Four of these hold a lift frame of about 20 kg above the base of a laboratory instrument, 160 a year. Each stands in a round seat, 20 mm across and 1.5 mm deep, with a 6.6 mm screw hole below it, and meets the underside of a steel bar 81 mm above the seat's floor, where a 5.5 mm hole lies on the same axis. At the front pair a 3 mm deck sheet passes close by: its edges lie 7 mm to the side of the axis and 6 mm in front of it, and during assembly it slides in anywhere from 1.5 to 7 mm below the bar.

Length is what matters here, because the four pieces set the bar level. A turned bar with two faced ends gives that cheaply, so I use free-cutting steel, 81 mm long and 19.9 mm in diameter, which drops into the 20 mm seat with 0.1 mm of play.

The full diameter would run into the deck sheet, whose edge is only 6 mm from the axis. The top 9 mm is therefore turned down to 10 mm, leaving 1 mm in front and 2 mm at the side, and 2 mm below the sheet at its lowest. Around the M5 thread this neck still has 59 mm²; a quarter of 200 N puts about 1 MPa on it. All four are made alike, though only the front pair needs the neck.

The lower end takes M6, 15 mm deep, and the neck M5, 13 mm deep. The surface is blackened.

The part in build123d (millimetres):

```python
"""Pillar."""

from build123d import *

PITCH = {3: 0.5, 4: 0.7, 5: 0.8, 6: 1, 8: 1.25, 10: 1.5}
SHEET = 1.5
COVER_Z = 33
BASE_T = 20
BASE_Z = COVER_Z + SHEET
BASE_TOP = BASE_Z + BASE_T
PILLAR_D, PILLAR_NECK, NECK_H, PILLAR_PLAY = 20, 10, 9, 0.1
PILLAR_SEAT = 1.5  # depth of the seat in the base plate; its floor is gauged from the plate's underside, so the plate's thickness doesn't count
PILLAR_TAPS = (6, 15), (5, 13)  # size and depth, below and above
BAR_Z = 134
PILLAR_L = BAR_Z - BASE_TOP + PILLAR_SEAT
UP = (0, 0, 1)
DOWN = (0, 0, -1)
RIGHT = (1, 0, 0)
BACK = (0, 1, 0)
HANGING = (Align.CENTER, Align.CENTER, Align.MAX)


def on(normal, points):
    """Places on a face that looks along normal; holes and screws go in against it."""
    return [Location(Plane(p, x_dir=BACK if normal[0] else RIGHT, z_dir=normal)) for p in points]


def level(z, points, normal=UP, about=(0, 0)):
    """Places at height z."""
    return on(normal, [(about[0] + x, about[1] + y, z) for x, y in points])


def turned(*outline):
    """A full revolve of (diameter, z) points about z."""
    with BuildSketch(Plane.XZ) as half:
        Polygon(*[(d / 2, z) for d, z in outline], align=None)
    revolve(half.sketch, Axis.Z)


def drilled(places, d, depth):
    with Locations(*places):
        Cylinder(d / 2, depth, align=HANGING, mode=Mode.SUBTRACT)


def tapped(places, size, depth):
    """A blind thread, drilled three pitches deeper."""
    drilled(places, size, depth)
    drilled(places, size - PITCH[size], depth + 3 * PITCH[size])


length, d = PILLAR_L, PILLAR_D - PILLAR_PLAY
with BuildPart() as pillar:
    turned((0, 0), (d - 1, 0), (d, 0.5), (d, length - NECK_H - 0.5), (d - 1, length - NECK_H), (PILLAR_NECK, length - NECK_H), (PILLAR_NECK, length), (0, length))
    tapped(level(0, [(0, 0)], DOWN), *PILLAR_TAPS[0])
    tapped(level(length, [(0, 0)]), *PILLAR_TAPS[1])

result = pillar.part
```
